A small rail robot is driven by one wheel that is pressed up against the flat underside of an aluminium rail with 270 N. Design the tread for its aluminium hub, which is 49 mm in diameter and 20 mm wide and turns at 300 rpm; the robot should do about 1 m/s. The tread passes on 85 N of pull, 100 N at peak, and may lose 2 mm to wear, when the press has dropped to 200 N. In one direction of travel the pull also levers the wheel off the rail, which takes up to 32 N from either press at peak. The sprung carrier lets the hub's axis lie anywhere from 30 to 35 mm under the rail. It runs indoors and dry, and 120 are needed a year.

Speed sets the diameter: 300 rpm on 65 mm gives 1.02 m/s, and the axis then lies 32.5 mm under the rail, in the middle of the carrier's range. That leaves an 8 mm wall, of which 6 mm remain after the allowed wear.

TPU grips aluminium and stands abrasion. In the worse direction the peak pull asks for a friction of 100 / (270 - 32) = 0.42 when new and 100 / (200 - 32) = 0.6 when worn, so the worn limit is the one to test.

It is a plain sleeve, as wide as the hub, bonded on. At the bond the peak pull becomes 133 N over 3,079 mm², or 0.04 MPa, so no ribs or keys are needed. For 120 a year a mould doesn't pay; the sleeve is turned, which also makes it run true. The edges have 0.3 mm chamfers.

CAD program (CadQuery, mm):

```python
"""Tyre."""

import cadquery as cq

WHEEL_D, WHEEL_W, HUB_D = 65, 20, 49

result = (
    cq.Workplane("XY")
    .circle(WHEEL_D / 2)
    .circle(HUB_D / 2)
    .extrude(WHEEL_W)
    .faces("<Z or >Z")
    .edges()
    .chamfer(0.3)
)
```
